- Joins two level tubes at a drone's landing leg: a crossbar between the leg's uprights, and a brace that props it from the craft's centre.
- Datum: the crossbar's axis. The crossbar is a 32 mm tube. The joint must not slide or turn on it.
- The brace is a 32 × 2 mm tube, square to the crossbar at the same height. On the ground its end stands 22 mm from the datum.
- In flight the frame flexes and the brace draws away by up to 8 mm, then returns. It must stay guided and must not fall out.
- The brace has a level slot through both walls for an M6 bolt, with bolt centres from 10 to 20 mm behind its end.
- Load: 1.2 kN of push along the brace.
- Dust, rain, -20 to 50 °C. Needed: 80 a year.

One tube has to be gripped and the other has to slide, so the piece is a clamp on one side and an open socket on the other. I mill it from a 6061-T6 block and saw the slit last, so that the bore is cut while the block is still stiff.

The crossbar's bore is 32.1 mm. A 2 mm slit through a lug on the far side closes under one M6 screw, 30 mm from the axis.

The brace socket is 32.3 mm wide, for grease, and 40 mm deep. With the tube drawn out 8 mm, 32 mm stay guided. Its floor lies at 22 mm, which leaves a 6 mm web to the bore. The tube's end presses on it with 1,200 N / 188 mm² = 6.4 MPa.

A cross hole 42 mm from the datum takes the M6 bolt. That is the inner end of the slot when the brace is home, so the tube can draw out by 10 mm before the bolt stops it.

CAD program (CadQuery, mm):

```python
"""Tee clamp. The crossbar runs along z, the brace along x, and y is up."""

import cadquery as cq

CLEAR = {3: 3.4, 4: 4.5, 5: 5.5, 6: 6.6, 8: 8.4, 10: 10.2, 12: 13}
SLIT = 2
TEE_W, TEE_H, TEE_BACK, TEE_LUG, TEE_LUG_H, TEE_SCREW, TEE_BORE = 48, 44, 62, 38, 20, 30, 32.1
BRACE_START = 22
BRACE_HOLE = 20
BRACE_SEAT = 32.3


def tee_body():
    back = cq.Workplane("XY").box(TEE_BACK, TEE_H, TEE_W, centered=(False, True, True))
    lug = cq.Workplane("XY", origin=(-TEE_LUG, 0, 0)).box(
        TEE_LUG, TEE_LUG_H, TEE_W, centered=(False, True, True)
    )
    return (
        cq.Workplane("XY")
        .circle(TEE_H / 2)
        .extrude(TEE_W / 2, both=True)
        .union(back)
        .union(lug)
        .edges("|Z")
        .edges(cq.selectors.BoxSelector((-TEE_LUG + 1, -TEE_H, -1), (-1, TEE_H, 1)))
        .fillet(6.5)
    )


bore = cq.Workplane("XY").circle(TEE_BORE / 2).extrude(TEE_W, both=True)
brace_seat = (
    cq.Workplane("YZ", origin=(BRACE_START, 0, 0)).circle(BRACE_SEAT / 2).extrude(TEE_BACK)
)
slit = cq.Workplane("XY", origin=(-TEE_LUG, 0, 0)).box(
    TEE_LUG, SLIT, TEE_W, centered=(False, True, True)
)
brace_hole = (
    cq.Workplane("XY", origin=(BRACE_START + BRACE_HOLE, 0, 0))
    .circle(CLEAR[6] / 2)
    .extrude(TEE_W, both=True)
)
screw = cq.Workplane("XZ", origin=(-TEE_SCREW, 0, 0))
screw_thread = screw.circle(6 / 2).extrude(TEE_H)  # M6 under the slit
screw_clear = screw.circle(CLEAR[6] / 2).extrude(-TEE_H)

result = (
    tee_body()
    .cut(bore)
    .cut(brace_seat)
    .cut(slit)
    .cut(brace_hole)
    .cut(screw_thread)
    .cut(screw_clear)
)
```
